- Yearly need: 600.
- In a robot's round base, a steel spring hose full of cables rolls back and forth as the robot turns ±160°. This part carries the hose's upper run.
- Datum: the robot's vertical axis and the plane of two machined supports.
- Supports: a ledge from −38° to 38° with M5 threads at −30° and 30°, and a boss 24 mm wide at −90° with one more. The threads are at radius 156. Both supports begin at radius 140 and are machined out to radius 171.5.
- Hose: 32 mm diameter, its middle on radius 150. It must be carried from −95° to 40° and may not catch on anything.
- Inside, a turning hub of 100.5 mm radius passes this level.
- Above, the hose's clamp turns with the hub. Its underside passes 8.5 mm over the plane of the supports.
- Load: about 10 N of hose and cables, sliding.
- Some grease and dust.

The hose slides on this part at every turn of the robot, so the surface matters more than strength. Acetal slides well on steel wire without grease, and it does not wear the hose as a sheet-metal edge would.

The shape is a flat ring sector from radius 128 to 170. The hose covers radius 134 to 166, so there is 6 mm to spare inside and 4 mm outside. The outer edge stays 1.5 mm inside the machined supports. It runs from −100° to 45°, 5° past the stretch to be carried at each end.

Between the boss and the ledge the shelf is free for about 126 mm in a straight line, which 5 mm of acetal spans under 10 N. That thickness also takes countersunk M5 heads, so nothing stands up in the hose's path, and about 2 mm stays under each cone. The hose's clamp passes 3.5 mm above the shelf. The outline is laser-cut from sheet, then drilled and countersunk, and the two ends are rounded with a router.

The hose is drawn on to the shelf over its two ends, and its wire could catch on a square edge there. The top edge of each end is therefore rounded to 3 mm. At the hose's middle the shelf runs 13 mm past the stretch to be carried, so that stretch stays flat.

CAD program (build123d, mm):

```python
"""Loop shelf."""

import math
from dataclasses import dataclass
from build123d import *

SHELF_R = (128, 170)
SHELF_SPAN = (-100, 45)
SHELF_T = 5
SHELF_END_R = 3     # on the top edge of each end, over which the hose is drawn
SHELF_SCREW_R = 156
SHELF_ANGLES = (-90, -30, 30)


def polar(radius, angle):
    return radius * math.cos(math.radians(angle)), radius * math.sin(math.radians(angle))


def back(plane, offset=0):
    """The plane, moved along its normal and looking the other way."""
    return Plane(plane.offset(offset).origin, plane.x_dir, -plane.z_dir)


def shifted(plane, x, y=0):
    return Plane(plane.from_local_coords((x, y, 0)), plane.x_dir, plane.z_dir)


def corners(points):
    """For each corner (x, y, size): where it begins, its middle if it is round, and where it ends.
    A positive size is a radius, a negative one a chamfer."""
    for before, (x, y, *size), after in zip(points[-1:] + points[:-1], points, points[1:] + points[:1]):
        at, size = Vector(x, y), size[0] if size else 0
        a, b = (Vector(*before[:2]) - at).normalized(), (Vector(*after[:2]) - at).normalized()
        half = math.radians(a.get_angle(b)) / 2
        leg = size / math.tan(half) if size > 0 else -size
        middle = at + (a + b).normalized() * (size / math.sin(half) - size) if size > 0 else None
        yield at + a * leg, middle, at + b * leg


def outline(points, plane=Plane.XY):
    """A face through the points, with their corners rounded or chamfered."""
    if sum(p[0] * q[1] - q[0] * p[1] for p, q in zip(points, points[1:] + points[:1])) < 0:
        points = points[::-1]
    turns, edges = list(corners(points)), []
    for (start, middle, end), (following, _, _) in zip(turns, turns[1:] + turns[:1]):
        if middle is not None:
            edges.append(Edge.make_three_point_arc(start, middle, end))
        elif (end - start).length > 1e-6:
            edges.append(Edge.make_line(start, end))
        if (following - end).length > 1e-6:
            edges.append(Edge.make_line(end, following))
    return plane * Face(Wire(edges))


def prism(points, plane, height, draft=0, mode=Mode.ADD):
    """Extrudes an outline from the plane, either way; draft narrows it as it goes."""
    if height < 0:
        points, plane = [(x, -y, *size) for x, y, *size in points], back(plane)
    return extrude(outline(points, plane), abs(height), plane.z_dir, taper=draft, mode=mode)


def turned(profile, plane=Plane.XY, mode=Mode.ADD):
    """Revolves (radius, height) points about the plane's normal."""
    section = outline(profile, Plane(plane.origin, plane.x_dir, -plane.y_dir))
    return revolve(section, Axis(plane.origin, plane.z_dir), mode=mode)


PITCH = {3: 0.5, 4: 0.7, 5: 0.8, 6: 1, 8: 1.25, 10: 1.5, 12: 1.75}
TAP_DRILL = {3: 2.5, 4: 3.3, 5: 4.2, 6: 5, 8: 6.8, 10: 8.5, 12: 10.2}
CLEAR = {3: 3.4, 4: 4.5, 5: 5.5, 6: 6.6, 8: 9, 10: 11, 12: 13.5}
SUNK_HEAD = 2.24    # of a countersunk screw, in diameters
POINT = 0.3     # height of a drill's point, in diameters


@dataclass
class Holes:
    """Holes into a face. kind: drill, tap, ream or sink (flat-bottomed); over: metal above the face; cone: a countersink's diameter."""
    name: str
    face: Plane
    spots: list
    kind: str
    d: float
    depth: float
    through: bool = False
    over: float = 0
    cone: float = 0

    @property
    def drill(self):
        return {"tap": TAP_DRILL.get(self.d), "ream": round(self.d) - 0.2}.get(self.kind, self.d)

    @property
    def drilled(self):
        """How deep the drill's full diameter goes."""
        beyond = {"tap": 2 * PITCH.get(self.d, 0), "ream": 1}.get(self.kind, 0)
        return self.depth + (0 if self.through else beyond)

    def shapes(self):
        r, core = self.d / 2, self.drill / 2
        mouth = [(self.cone / 2, 0), (r, r - self.cone / 2)] if self.cone else [(r, self.over)]
        profile = [(0, self.over), *mouth, (r, -self.depth)]
        if self.drilled > self.depth:
            profile += [(r, -self.drilled) if self.kind == "ream" else (core, -self.depth), (core, -self.drilled)]
        point = 0 if self.through or self.kind == "sink" else POINT * self.drill
        hole = turned(profile + [(0, -self.drilled - point)], mode=Mode.PRIVATE)
        return [hole.moved(place) for place in self.places()]

    def places(self, lift=0):
        return [shifted(self.face, *spot).offset(lift).location for spot in self.spots]


def machine(cuts):
    add([shape for cut in cuts for shape in cut.shapes()], mode=Mode.SUBTRACT)


def round_end(x, y, radius, start, end):
    """Corner points that lead an outline along a circle, from one angle to another."""
    count = math.ceil(abs(end - start) / 90)
    step = (end - start) / count
    reach = radius / math.cos(math.radians(step / 2))
    return [(x + u, y + v, radius) for u, v in (polar(reach, start + step * (k + 0.5)) for k in range(count))]


def sector(radii, span, corner=0):
    """A part of a ring; corner rounds its two outer corners."""
    (inner, outer), (start, end) = radii, span
    lap = 1.2 * corner / outer
    first, last = ((*polar(outer / math.cos(lap), angle), corner) for angle in span)
    return [polar(inner, start), first, *round_end(0, 0, outer, start + math.degrees(lap), end - math.degrees(lap)), last, polar(inner, end),
            *round_end(0, 0, inner, end, start)]


SHELF_SPOTS = [polar(SHELF_SCREW_R, angle) for angle in SHELF_ANGLES]
SHELF_SINKS = Holes("screws", Plane.XY.offset(SHELF_T), SHELF_SPOTS, "drill", CLEAR[5], SHELF_T, True, cone=5 * SUNK_HEAD)

with BuildPart() as shelf:
    prism(sector(SHELF_R, SHELF_SPAN), Plane.XY, SHELF_T)
    # the only straight edges on top are those of the two ends
    fillet(shelf.edges().filter_by(GeomType.LINE).group_by(Axis.Z)[-1], SHELF_END_R)
    machine([SHELF_SINKS])

result = shelf.part
```
